Two supports hang a thin steel pipe from two contact pins inside a vacuum gauge, so we need 10,000 a year. One design serves both sides.

Heights count down from the pins' inner ends. Each pin is 1 mm thick and reaches up to an earthed plate at -3.5 mm; stay 0.8 mm clear of that plate. The pipe is 3.2 mm outside with a 0.1 mm wall, runs from 1 to 24 mm, and its axis is parallel to each pin and 2.98 mm from it. With the thermometer clipped to its middle it weighs 0.28 g. The pipe must stay centred on a fine wire through a shock of 500 g.

Solder and cement are not allowed. The housing's wall is at least 2.5 mm outside the pins. The parts see vacuum and a 150 °C bake.

A straight 1 mm wire between pin and pipe would overlap the pipe by 0.12 mm. So each support is a crank, formed from 1 mm 304 wire. Its upper leg lies on the far side of the pin, and a 45° step of 1.88 mm brings the lower leg against the pipe.

The upper leg is 3.5 mm to its corner. It laps the pin by 2.5 mm, starts 1 mm below the earthed plate and turns in only once it is past the pin's end. The lower leg is 6 mm, which leaves over 5 mm of straight lap on the pipe.

Under 500 g each crank takes half the load, 0.69 N, acting 12.5 mm below the pin. That gives 8.6 N mm / 0.098 mm³ = about 88 MPa, or some 100 MPa with the crank's own weight, about half of yield.

The bends have a 1.5 mm radius on the centreline, so one wire diameter inside.

The part in build123d (millimetres):

```python
"""Pipe support. Z points up from the top end of the upper leg, which lies 2.5 mm above the pin's inner end."""

from math import radians, tan
from build123d import *

PIN_STEP = 45
PIN_CIRCLE = 8.2
PIN_D = 1
GAP_ANGLE = -90  # pin n stands n steps on from here
FILAMENT_PIN = 4
PIPE_PINS = (3, 5)
FILAMENT_D = 0.025
PIPE_D = 3.2
CRANK_D, CRANK_R, CRANK_ANGLE, CRANK_LEGS = 1, 1.5, 45, (3.5, 6)


def pin_at(n, inset=0):
    """The place of pin n, or a point that lies inset from it toward the axis."""
    return Vector(PIN_CIRCLE / 2 - inset, 0).rotate(Axis.Z, GAP_ANGLE + n * PIN_STEP)


FILAMENT_AT = pin_at(FILAMENT_PIN, (PIN_D + FILAMENT_D) / 2)


def toward_filament(at, distance):
    return at + (FILAMENT_AT - at).normalized() * distance


CRANK_PLACES = [toward_filament(pin_at(n), -(PIN_D + CRANK_D) / 2) for n in PIPE_PINS]
CRANK_OFFSET = (FILAMENT_AT - CRANK_PLACES[0]).length - (PIPE_D + CRANK_D) / 2
CRANK_KNEE = CRANK_LEGS[0] + CRANK_OFFSET / tan(radians(CRANK_ANGLE))
CRANK_PATH = [(0, 0), (0, -CRANK_LEGS[0]), (CRANK_OFFSET, -CRANK_KNEE), (CRANK_OFFSET, -CRANK_KNEE - CRANK_LEGS[1])]
d = CRANK_D
corners = CRANK_PATH
radius = CRANK_R

with BuildPart() as wire:
    with BuildLine(Plane.XZ) as path:
        FilletPolyline(*corners, radius=radius)
    with BuildSketch():
        Circle(d / 2)
    sweep(path=path.wire())

result = wire.part
```
